This slide carries a pipetting head along an arm. Origin: midway between two 9 mm rail blocks, on their top faces; x away from the head, into the blocks, y rearward, z up. The blocks, 39.9 x 20, lie at z = ±33.5 with M3 threads at y = ±8, 7.5 above and below. The head's plate lies at x = -19.5, with M4 holes at y = 0 and 23.5 and 3 mm dowels at y = 16, all at z = ±36. Between them stands a cover, x = -15.5 to -17, with slots 12 high at z = ±36. A 6 mm belt, centred at x = -8.9, has its lower run's back at z = -6.75. At the rear end of travel a 42.3 square motor, centred on z = 0, comes to y = 1.85 and crosses the slide's plane. A flat ribbon, 6.5 wide, crosses too, at y = -8, z = 18, and a home switch's flag, 14 wide, at y = -13, z = -13. M3 screws hold the ribbon's clip at y = -15, z = 13.15, the flag at y = -16.5 and -9.5, z = -19.5, and the belt's clamp at y = -20 and -6, z = -1.37. The tips push up with 120 N at x = -62, y = -12. 300 a year.

The push tilts the slide with 120 x 0.062 = 7.4 N m, which the blocks, 67 apart, take as 111 N each. Stiffness and a true angle matter more than strength, so plate and lugs are milled from one piece of 6061.

The plate is 5 thick, 54 x 90. Its rear half is open over 44 of height, so it passes round the motor with 0.85 above and below. The lugs are 10 high and 14.5 long and run through the cover's slots with 1 to spare on each side. Each row is split by a gap of 8, through which a key reaches the block's screw.

A 1 mm shoulder lies on the upper block's edge and levels the head without adjustment. A 3 mm shelf supports the belt's back, and a clamp locks the teeth against it. Smaller cut-outs pass the ribbon and a switch flag.

The part in CadQuery (millimetres):

```python
"""Y carriage. Open to the rear, where it passes the Y motor. The brief's origin lies at (2, -70, 0) here; the axes point the same ways."""

import math
import cadquery as cq

PITCH = {3: 0.5, 4: 0.7, 5: 0.8, 6: 1.0}  # ISO metric coarse
CLEAR = {3: 3.4, 4: 4.5, 5: 5.5}
SINK_D = {3: 6, 4: 7.5, 5: 9}  # counterbores for the screws' heads
DRILL_POINT = 140
TIGHT = -0.02
LEAD_IN = 0.3
RAIL9 = dict(w=9, h=6.5, pitch=20, floor=3, top=10, gap=2, wide=20, long=39.9, steel=29.9, holes=(16, 15), deep=3)
SHOULDER = 1
BELT_PITCH = 2
TEETH = 20
BELT_BACK = 0.38
BELT_LAND = 0.25
PITCH_R = TEETH * BELT_PITCH / (2 * math.pi)
SHEET = 1.5
RIBBON_T = 1.1
CLIP_T, CLIP_W = 0.8, 6
ARM_X = 150
TIP_X = 90
Y_SINK = 2.5
FLAG_HOLES = [(-3.5, 6.5), (3.5, 6.5)]
ARM_RIGHT = 25
ARM_SLOT_Z = 36
BEAM_T = 12
BEAM_BACK = ARM_RIGHT - SHEET
BEAM_X = BEAM_BACK - BEAM_T
Y_RAIL_Z = (33.5, -33.5)
Y_SEAT = 0.5
Y_BLOCK_Y = -70
Y_CARRIAGE_BACK, Y_CARRIAGE_T, Y_CARRIAGE_Y, Y_BRIDGE, Y_JAW = BEAM_X + Y_SEAT - RAIL9["top"], 5, (-96, -42), -70, 22
Y_CARRIAGE_X, Y_CARRIAGE_H = Y_CARRIAGE_BACK - Y_CARRIAGE_T, 90
Y_BELT_X = -6.9
Y_BELT_W = 6
Y_CLAMP_Y = -83
Y_CLAMP_H = 9.5
Y_CLAMP_SCREWS = (-7, 7)
Y_SHELF_T = 3
Y_FLAG = (-83, -13)
BUS_CLIP = (-85, 18)
HEAD_LUGS, HEAD_LUG_H, HEAD_LUG_HOLES, HEAD_DOWEL_Y = ((-74, -66), (-58, Y_CARRIAGE_Y[1])), 10, (-70, -46.5), -54
HEAD_PLATE_X = 36.5
HEAD_PLATE_T = 6
HEAD_PLATE_BACK = HEAD_PLATE_X + HEAD_PLATE_T
HEAD_LUG_SCREWS = [(y, z) for z in (ARM_SLOT_Z, -ARM_SLOT_Z) for y in HEAD_LUG_HOLES]
HEAD_DOWELS = [(HEAD_DOWEL_Y, z) for z in (ARM_SLOT_Z, -ARM_SLOT_Z)]
HEAD_LUG_T = ARM_X + Y_CARRIAGE_X - TIP_X - HEAD_PLATE_BACK


def grid(middle, across, along):
    return [(middle[0] + a * across / 2, middle[1] + b * along / 2) for a in (-1, 1) for b in (-1, 1)]


def turned(*profile):
    """A solid of revolution about x through points (diameter, depth)."""
    return cq.Workplane("XY").polyline([(x, d / 2) for d, x in profile]).close().revolve(360, (0, 0, 0), (1, 0, 0))


def point(d):
    return d / 2 / math.tan(math.radians(DRILL_POINT / 2))


def tapped(d, deep):
    core, floor = d - PITCH[d], deep + 1.6 * PITCH[d]
    return turned((0, 0), (d, 0), (d, deep), (core, deep), (core, floor), (0, floor + point(core)))


def reamed(d, deep):
    core = round(d - 0.2, 1)
    return turned(
        (0, 0), (d + 2 * LEAD_IN, 0), (d, LEAD_IN), (d, deep),
        (core, deep), (core, deep + 0.6), (0, deep + 0.6 + point(core)),
    )


def slab(x0, x1, y0, y1, z0, z1, radius=0):
    """A block between its faces; a radius rounds the edges along x."""
    block = cq.Workplane("XY").box(x1 - x0, y1 - y0, z1 - z0, centered=False).translate((x0, y0, z0))
    return block.edges("|X").fillet(radius) if radius else block


Y_BLOCK_SCREWS = [spot for z in Y_RAIL_Z for spot in grid((Y_BLOCK_Y, z), *RAIL9["holes"])]
Y_CLAMP_Z = BELT_LAND - PITCH_R
Y_CLAMP_SPOTS = [(Y_CLAMP_Y + y, Y_CLAMP_Z + Y_CLAMP_H / 2) for y in Y_CLAMP_SCREWS]
Y_FLAG_SPOTS = [(Y_FLAG[0] + a, Y_FLAG[1] - b) for a, b in FLAG_HOLES]
BUS_CLIP_SCREW = [(BUS_CLIP[0], BUS_CLIP[1] - (RIBBON_T / 2 + CLIP_T + 3.5))]
BELT_OUT = PITCH_R + BELT_BACK

front, rear = Y_CARRIAGE_Y
sides = (Y_CARRIAGE_X, Y_CARRIAGE_BACK)
carriage = (
    slab(*sides, front, rear, -Y_CARRIAGE_H / 2, Y_CARRIAGE_H / 2, 2)
    .cut(slab(*sides, Y_BRIDGE, 0, -Y_JAW, Y_JAW, 2.6))
    .cut(slab(*sides, BUS_CLIP[0] + CLIP_W / 2, Y_BRIDGE + 10, Y_JAW - 7, Y_JAW, 2.6))  # the head's ribbon crosses here
    .cut(slab(*sides, Y_FLAG[0] - 9.5, Y_FLAG[0] + 9.5, Y_FLAG[1] - 1.5, Y_FLAG[1] + 1.8, 1.6))
    .union(slab(Y_BELT_X - Y_BELT_W / 2 - 1, Y_CARRIAGE_X, front, Y_BRIDGE, -BELT_OUT - Y_SHELF_T, -BELT_OUT))  # the belt's back lies on this shelf
)
for z in (ARM_SLOT_Z, -ARM_SLOT_Z):
    for lug in HEAD_LUGS:
        carriage = carriage.union(
            slab(Y_CARRIAGE_X - HEAD_LUG_T, Y_CARRIAGE_X, *lug, z - HEAD_LUG_H / 2, z + HEAD_LUG_H / 2, 2)
        )
carriage = carriage.union(
    slab(Y_CARRIAGE_BACK, Y_CARRIAGE_BACK + SHOULDER, front + 2, rear - 2, Y_RAIL_Z[0] + RAIL9["wide"] / 2, Y_CARRIAGE_H / 2)
)  # lies on the upper block and levels the head

face = cq.Workplane("ZY", origin=(Y_CARRIAGE_X, 0, 0))
carriage = (
    carriage.copyWorkplane(face)
    .pushPoints([(z, y) for y, z in Y_BLOCK_SCREWS])
    .cboreHole(CLEAR[3], SINK_D[3], Y_SINK)
    .copyWorkplane(face)
    .pushPoints([(z, y) for y, z in Y_FLAG_SPOTS + Y_CLAMP_SPOTS + BUS_CLIP_SCREW])
    .hole(3)
)
for tool, spots in ((tapped(4, 10), HEAD_LUG_SCREWS), (reamed(3 + TIGHT, 5), HEAD_DOWELS)):
    for y, z in spots:
        carriage = carriage.cut(tool.translate((Y_CARRIAGE_X - HEAD_LUG_T, y, z)))

result = carriage
```
